Five small catches in each toy robot let a toothed wheel turn one way and lock it the other: four in the feet and one on the crank, 500,000 a year. Taking the wheel's axis as datum, the catch swings on a 2 mm steel pin 9 mm to the side and 7.3 mm above (in the feet this layout is turned 30 degrees further over the wheel), in a gap 3.2 mm wide; the wheel is acetal and has 12 teeth with radial faces, 5.9 mm tip radius and 4.5 mm root radius. The toy is upright in use, the catch must drop into the next tooth by itself, and the crank's wheel can push on it with 0.12 N m.

The pin lies above and beside the wheel, so an arm that lies over the wheel falls in by its own weight, and no spring is needed. It is moulded in nylon, which slides well on acetal teeth, and parted in its middle plane.

The arm reaches 8.8 mm from the pin and ends in a square face. Its tip stops 0.1 mm short of the tooth root, so the face bears on nearly the whole tooth. The push of 0.12 N m / 5.2 mm = 23 N passes about 2 mm below the pin, which turns the tip further into the wheel. A loaded catch can't jump out.

That push runs 1.2 mm off the middle of the arm at its weakest section, 1.45 × 2.8 mm: 23 / 4.1 + 28 / 0.98 = 34 MPa, which nylon bears.

The 2.8 mm thickness leaves 0.2 mm each side in the gap. The eye is 4.2 mm across with a 2.2 mm bore, loose enough to swing freely.

The part in OpenSCAD (millimetres):

```openscad
// Pawl. Origin: on the pin's axis, at half the thickness. As it sits on the crank, y points up and the wheel's axis is at (-9, -7.3).

$fn = 96;

PLAY = 0.2; // of a moulded bearing, across
PIN = 2;
PAWL_T = 2.8;
PAWL_EYE = 4.2;
PAWL = [[-8.8, -2.71], [-6.4, -1.5], [-1, -1.1], [-1, 1.3], [-6, 0.4], [-8.8, -1.2]];

module pawl() {
    linear_extrude(PAWL_T, center = true)
        difference() {
            union() {
                polygon(PAWL);
                circle(d = PAWL_EYE);
            }
            circle(d = PIN + PLAY);
        }
}

pawl();
```
